An omniwheel 51 mm across rolls on eight of these, four in each of two rows that are turned 45° to each other, so each must cover more than 45° of the rim. It spins freely on a fixed steel pin of 1.5 mm, whose axis lies 19.5 mm from the wheel's axle, between two faces 21.7 mm apart. Toward the axle there is room for 6.8 mm from the pin's axis at mid-length and 4.4 mm at the ends. The roller may carry 3.7 N, runs dry on paper at about 40 mm/s, and must neither mark the sheet nor jolt as the rows change over. That makes 320 a year.

To roll without jolts, the barrel's profile has to be the wheel's own circle. A 25.5 mm arc gives 12 mm diameter in the middle and 7.2 mm at the ends. At 21.5 mm length it covers 2 x asin(10.75/25.5) = 50° of the rim, 5° more than needed.

The length leaves 0.1 mm of play at each end. More would be harmful: an endwise slide of 0.1 mm already changes the wheel's radius by 0.04 mm near the roller's end.

White acetal runs dry on steel and leaves no mark. The 1.6 mm bore is the bearing, and 3.7/(1.5 x 21.5) = 0.11 MPa is a light load. Acetal grips paper only moderately, which I accept for free rolling. Each roller is turned from rod; the bore is over 13 diameters deep, so it is drilled from both ends.

The part in CadQuery (millimetres):

```python
"""Roller."""

from math import sqrt
import cadquery as cq

WHEEL_R = 25.5
ROLLER_D, ROLLER_L = 12, 21.5
ROLLER_BORE = 1.6
ROLLER_AT = WHEEL_R - ROLLER_D / 2
ROLLER_END_R = sqrt(WHEEL_R**2 - ROLLER_L**2 / 4) - ROLLER_AT  # the barrel follows the wheel's circle

result = (
    cq.Workplane("XZ")
    .moveTo(ROLLER_END_R, -ROLLER_L / 2)
    .threePointArc((ROLLER_D / 2, 0), (ROLLER_END_R, ROLLER_L / 2))
    .lineTo(ROLLER_BORE / 2, ROLLER_L / 2)
    .lineTo(ROLLER_BORE / 2, -ROLLER_L / 2)
    .close()
    .revolve(360, (0, 0, 0), (0, 1, 0))
)
```
